A suction pool cleaner needs a flexible skirt that spreads its suction over the floor, turns slowly as it travels, and rides over small obstacles.

Interfaces, as heights from the floor and radii from the upright axis:
- It turns on a fixed neck of radius 50. Below it is a flange of radius 57 whose top is at 8.6; above it are stops at 14, reaching out to radius 67.
- It goes on over the lower flange by hand.
- The frame passes overhead at 26 or higher within radius 72, and at 32 or higher beyond.

Needs:
- Water at 6 m³/h flows inward beneath it and must carry 4 mm grit to the neck, even when suction presses the skirt down.
- The suction must not lock the cleaner to the floor.
- At most 450 mm across, for the carton, and 0.5 kg.
- Chlorinated water, 0 to 45 °C, sun; no marks on vinyl.
- 40,000 a year.

Stretching over a flange and lying on vinyl both call for a soft material, so the disc is moulded in TPU. It fills from a ring gate round the bore, so it shrinks evenly; the gate is then punched out.

The bore is 101.2 mm, 0.6 mm clear of the neck a side. The rim is 4 mm thick, from 9 to 13 high, which leaves 1 mm under the stops. The skin thins to 3.2 mm at the notches. The skin weighs about 82,600 mm² x 3.9 mm x 1.2 g/cm³ = 0.39 kg.

Suction would press a plain skirt flat, so twelve runners stand on the floor beneath it. Between the 36 teeth the notches leave about 5.4 mm for grit at rest; how far suction lowers them is to be tested. Six 10 mm holes and 42 of 4 mm bleed the suction. Long and short upright fins alternate on the teeth; the long ones reach 200 mm radius and 24 mm height.

The part in build123d (millimetres):

```python
"""Disc."""

from build123d import *

DISC_R = 200
HUB_R, HUB_Z, STEP_R = 66, 13, 89
DISC_BORE_R, DISC_SEAT_Z = 50.6, 9
TEETH, NOTCH_R, TOOTH_R, DISC_T = 36, 160, 181, 3.6
RUNNERS, RUNNER_W, RUNNER_R, RIM_GAP, LAND_R = 12, 2, 66, 5.5, 177
DISC_UNDERSIDE = [(DISC_BORE_R, DISC_SEAT_Z, 0.8), (HUB_R - 8, DISC_SEAT_Z, 20), (STEP_R, 6.4, 200), (NOTCH_R + 2, RIM_GAP, 6), (LAND_R, 0, 0)]
DISC_SECTION = [*DISC_UNDERSIDE, (TOOTH_R + 1, 0, 0), (TOOTH_R + 1, 2.4, 0), (NOTCH_R + 2, RIM_GAP + DISC_T, 40), (STEP_R + 0.4, 10.6, 0), (STEP_R, 11.1, 0),
                (HUB_R + 1.5, 12, 1), (HUB_R - 0.5, HUB_Z, 2), (DISC_BORE_R, HUB_Z, 0.8)]
LONG_FIN = [(143, 7.5, 0), (NOTCH_R + 2, 7, 0), (178, 1, 0), (DISC_R + 1, 20.5, 2), (DISC_R - 2.5, 24, 2)]
SHORT_FIN = [(156, 7.5, 0), (NOTCH_R + 2, 7, 0), (178, 1, 0), (189, 11.7, 1.2), (187, 13.7, 1.2)]
FIN_ROOT, FIN_TIP, FIN_H = 3.4, 2.2, 25
VENTS, VENT_D, VENT_R = 6, 10, 83
HOLE_D, HOLE_R, HOLE_PITCH = 4, 96, 19
HOLE_RAYS = [(15, 2), (30, 3), (45, 2)]  # degrees from a vent, holes on that ray


def rounded(corners, plane=Plane.XY):
    """A closed outline through corners (u, v) or (u, v, radius)."""
    with BuildSketch() as sketch:
        with BuildLine():
            FilletPolyline([c[:2] for c in corners], radius=[c[2] if len(c) > 2 else 0 for c in corners], close=True)
        make_face()
    face = sketch.face()
    return plane * (face if face.normal_at().Z > 0 else -face)


def section(corners):
    """Half a section through the z axis, to revolve."""
    return rounded(corners, Plane.XZ)


def fin(corners, foot, top):
    """An upright blade with that outline, foot thick at the floor and top thick at the fins' height."""
    with BuildPart() as blade:
        extrude(section(corners), FIN_ROOT, both=True)
        extrude(rounded([(-foot / 2, 0), (foot / 2, 0), (top / 2, FIN_H), (-top / 2, FIN_H)], Plane.YZ), DISC_R + 5, mode=Mode.INTERSECT)
    return blade.part


def disc_holes():
    """Centre and diameter of each hole; they limit the disc's grip on the floor."""
    holes = []
    for k in range(VENTS):
        rays = [(0, VENT_R, VENT_D), *((turn, HOLE_R + n * HOLE_PITCH, HOLE_D) for turn, count in HOLE_RAYS for n in range(count))]
        holes += [(Vector(r, 0).rotate(Axis.Z, 30 + k * 360 / VENTS + turn), d) for turn, r, d in rays]
    return holes


with BuildPart() as disc:
    revolve(section(DISC_SECTION), Axis.Z)
    teeth = [(*tuple(Vector(NOTCH_R if k % 2 else TOOTH_R, 0).rotate(Axis.Z, k * 180 / TEETH))[:2], 3) for k in range(2 * TEETH)]
    extrude(rounded(teeth), HUB_Z + 1, both=True, mode=Mode.INTERSECT)
    for corners, start in ((LONG_FIN, 0), (SHORT_FIN, 360 / TEETH)):
        blade = fin(corners, FIN_ROOT, FIN_TIP)
        with PolarLocations(0, TEETH // 2, start):
            add(blade)
    # The soft teeth lie on the floor and ride over leaves. Runners keep the way in open, 5.5 high at the notches and 9 at the neck
    runner = fin([(RUNNER_R + 6, 0, 3), (NOTCH_R - 16, 0, 10), (NOTCH_R - 3, RIM_GAP + 1, 0), (RUNNER_R, DISC_SEAT_Z + 1, 0)], RUNNER_W, FIN_ROOT)
    with PolarLocations(0, RUNNERS, 90 / RUNNERS):
        add(runner)
    with BuildSketch():
        for centre, d in disc_holes():
            with Locations(centre):
                Circle(d / 2)
    extrude(amount=HUB_Z, mode=Mode.SUBTRACT)

result = disc.part
```
